- Purpose: hold down a rope winch that lifts a mast, so that the sheet-metal box round the winch carries none of the pull.
- It spans two chassis arms whose inner faces are 332 mm apart; its top must lie level with theirs.
- Datum: the left arm's inner face. The winch's foot is held by two M8 bolts at 50 and 90 mm, on the bar's centre line.
- The rope pulls up with 960 N, and half as much again at short peaks, 78 mm from the datum and 62 mm in front of the bolts.
- Quantity: 300 a year.
- Rope water drips here.

The rope's pull both bends and twists this bar, so I want a closed section. An open angle or flat bar would wind up under 960 N × 62 mm = 60 N m.

Taking the ends as hinged, the bending at the bolt hole 90 mm along is 227 N × 242 mm = 55 N m. A 40 × 20 × 1.2 mm tube laid flat keeps about 700 mm³ there with the hole cut out, which gives 78 MPa. The larger share of the twist, 45 N m, adds 26 MPa of shear. S235 has room for both, also at the peaks.

The tube is sawn to 332 mm and welded between the arms. Its two holes are 12.2 mm through both walls, because each takes a 12 mm sleeve that lets the M8 bolt be tightened without flattening the tube. They are drilled in a jig, and the bar is painted with the chassis. Before that, each sleeve is welded in all round, top and bottom, and dressed flush. Without these welds the winch could pull out of the bar: an M8 head is 13 mm across flats, so it bears on the sleeve and hardly on the tube round a 12.2 mm hole. The welds also keep the rope's water out of the tube.

The part in CadQuery (millimetres):

```python
"""Winch bar, along z from the left arm's inner face at z = 0, with +y up. The bolts' places are counted from the bar's middle, minus toward the left arm."""

import cadquery as cq

TUBE_W, TUBE_H = 40, 20  # the tube lies flat
WALL = 1.2
TUBE_R = 2  # the tube's outer corner radius
CRUSH_HOLE = 12.2
MAST_HALF = 166
WINCH_BOLTS_X = (-76, -116)


def rounded_bar(w, h, length, r):
    return cq.Workplane("XY").rect(w, h).extrude(length).edges("|Z").fillet(r)


def tube(w, h, length, wall=WALL):
    """Rectangular tube along z from 0."""
    bore = rounded_bar(w - 2 * wall, h - 2 * wall, length, TUBE_R - wall)
    return rounded_bar(w, h, length, TUBE_R).cut(bore)


holes = (
    cq.Workplane("XZ")
    .pushPoints([(0, MAST_HALF + x) for x in WINCH_BOLTS_X])
    .circle(CRUSH_HOLE / 2)
    .extrude(TUBE_H, both=True)
)

# takes the rope's pull under the box
bar = tube(TUBE_W, TUBE_H, 2 * MAST_HALF).cut(holes)

result = bar
```
